- Three duties inside a small fibre transceiver: hold the optical receptacle without play, keep the latch from sliding forward by more than 0.1, and give the LC port its floor at z 1.355.
- Datum: x from the cage stop, y from the centreline, z from the shell's underside; mm.
- Frame above: flat seat at z 3.15, x 5.2 to 8.6, y ±5.47, with a cradle for the receptacle's upper half. Ahead of it, from x 0, the frame is open for the LC port (positive y) and the spring (negative y); between them a wall at y ±0.78 comes down to z 3.15. M1.6 thread at (6.8, −2.6).
- Sheet floor below, top at z 0.2.
- Receptacle: axis y 3.125, z 3.7; flange 4.0 across, x 6.4 to 7.4; 2.9 across ahead of it, 3.2 behind.
- Latch: held in hooks of the frame that are open to the front; arm y −1.3 to 0.6, back to x 5.15; a gusset on the arm's port side, from y 1.8 at x −0.2 to y 0.6 at x 1.0; paddle x 1.5 to 4.2, out to y −3.8, underside z 0.25. It rocks up 14° about x −2.1, z −0.6.
- A spring 2.2 across stands on the paddle at (3.0, −2.6).
- 200,000 a year, 0 to 70 °C.

One screw has to press on a flange 5.7 to its side, so the piece is a strap clamp. It bears on the flange at one end and on a heel beyond y −4.6 at the other. Everywhere else it stays 0.1 off the seat, so the screw's force reaches the flange. With the heel 2.4 from the screw, the flange gets 2.4 / 8.1, about 30 % of it.

The saddle has a slightly larger radius than the flange and touches it along its lowest line; it clears the smaller diameters on both sides.

A countersunk head locates the clamp as it tightens and sits 0.15 above the sheet floor.

A slot lets the latch's arm rise. The paddle's room starts 0.1 ahead of the paddle, which limits forward play, and its front wall leans forward to follow the rocking. The port's floor has a lead-in for the plug.

Zinc die casting, nickel plated, forms all this in two die halves. Upright walls, up to 2.9 high, would stick in the die, so they have at least 0.5° of draft; only the heel's inner edges, 0.1 high, stand upright. The draft is taken off the metal: 0.025 over that height, so no gap shrinks. Slot, rooms and saddle widen upward, the screw hole downward with its countersink. The paddle room's leaning wall has draft enough by itself and stays where the paddle needs it, and with it the latch's play of 0.1.

The part in CadQuery (millimetres):

```python
"""Optics retainer. Clamps the receptacle in its cradle, keeps the latch in its hooks and gives the port its floor. The screw's cone locates it"""

import cadquery as cq

LENGTH = 47.5
POST_W = 2.6
PORT, PORT_Y, AXIS_Z = 4.69, 6.25 / 2, 3.7
STUB_X = LENGTH - 41.1
PORT_END = STUB_X - 1.2
FLOOR_Z = 0.25
SEAT_Z = 3.15
DRAFT = 0.5
LEAN = 0.00873 * (SEAT_Z - FLOOR_Z)  # how far the draft takes a wall between floor and seat
BULKHEAD_END = 8.6
SCREW_HOLE = 1.8
PLAY = 0.15
END_PLAY = 0.1
ARM_Y = 0.6
GUSSET = 1.2
PADDLE_X = 1.5
PADDLE_END = 4.2
PADDLE_Y = -3.8
CLAMP_AT, CLAMP_GAP, HEEL_Y, ROOM_KNEE = (6.8, -2.6), 0.1, -4.6, (0.7, 2.2)
SUNK_Z = 0.35
SUNK_D = 3.0
NOZZLE_D = 2.9
FLANGE_D = 4.0
FLANGE_L = 1.0
NECK_D = 3.2
PORT_FLOOR = AXIS_Z - PORT / 2
CRADLE = [(PORT_END - 0.1, STUB_X, NOZZLE_D), (STUB_X - 0.1, STUB_X + FLANGE_L, FLANGE_D), (STUB_X + FLANGE_L, BULKHEAD_END + 0.3, NECK_D)]


def span(u0, u1, v0, v1, z):
    """A rectangle by its limits, at height z."""
    return (
        cq.Workplane("XY", origin=(0, 0, z))
        .moveTo((u0 + u1) / 2, (v0 + v1) / 2)
        .rect(abs(u1 - u0), abs(v1 - v0))
    )


def opening(u0, u1, v0, v1):
    """A room by its limits at the floor; it widens upward by the draft."""
    return span(u0 - LEAN, u1 + LEAN, v0 - LEAN, v1 + LEAN, SEAT_Z).extrude(-SEAT_Z, taper=DRAFT)


half, top, front = PORT_Y + PORT / 2 - 0.05, SEAT_Z - CLAMP_GAP, 0.1
slot_end, stop_x, room_x = PORT_END + 0.1, PADDLE_X - END_PLAY, PADDLE_END + PLAY

retainer = (
    span(front, BULKHEAD_END, -half, half, FLOOR_Z)
    .extrude(SEAT_Z - FLOOR_Z, taper=DRAFT)
    # Only the heel reaches the seat
    .cut(span(0, BULKHEAD_END, HEEL_Y, half, top).extrude(2 * CLAMP_GAP))
    .cut(span(0, slot_end, -half, HEEL_Y, top).extrude(2 * CLAMP_GAP))
    .cut(opening(0, slot_end, -POST_W / 2 - PLAY, ARM_Y + GUSSET))
)

# The port's floor, with a lead-in for the plug
port = (
    cq.Workplane("XZ")
    .polyline([(front, PORT_FLOOR - 0.3), (front + 0.8, PORT_FLOOR), (BULKHEAD_END, PORT_FLOOR), (BULKHEAD_END, SEAT_Z), (front, SEAT_Z)])
    .close()
    .extrude(-half)
    .intersect(opening(0, slot_end, 0, half))
)
retainer = retainer.cut(port)

# Room for paddle and spring; its front follows the paddle as the latch rocks
paddle_room = (
    cq.Workplane("XZ")
    .polyline([(stop_x, FLOOR_Z), (BULKHEAD_END, FLOOR_Z), (BULKHEAD_END, SEAT_Z), (ROOM_KNEE[0] - LEAN, SEAT_Z), ROOM_KNEE])
    .close()
    .extrude(half)
    .intersect(opening(0, room_x, PADDLE_Y - PLAY, 0))
)
retainer = retainer.cut(paddle_room)

# Saddle: it bears on the flange, and clears nozzle and neck
for (x0, x1, d), room in zip(CRADLE, (0.2, 0, 0.2)):
    saddle = (
        cq.Workplane("YZ", origin=(x0 - 1, PORT_Y, AXIS_Z - room / 2 + PLAY))
        .circle(d / 2 + PLAY)
        .extrude(x1 - x0 + 2)
        .intersect(opening(x0 - 0.05, x1 - 0.05 + 2 * END_PLAY, 0, 2 * PORT_Y))
    )
    retainer = retainer.cut(saddle)

retainer = (
    retainer.faces("<Z")
    .workplane(origin=(*CLAMP_AT, FLOOR_Z))
    .cskHole(SCREW_HOLE, SUNK_D + 2 * (SUNK_Z - FLOOR_Z), 90)
    # The die's pin leaves the screw hole downward, so the hole widens that way
    .cut(cq.Workplane("XY", origin=(*CLAMP_AT, FLOOR_Z)).circle(SCREW_HOLE / 2 + LEAN).extrude(SEAT_Z - FLOOR_Z, taper=DRAFT))
)

result = retainer
```
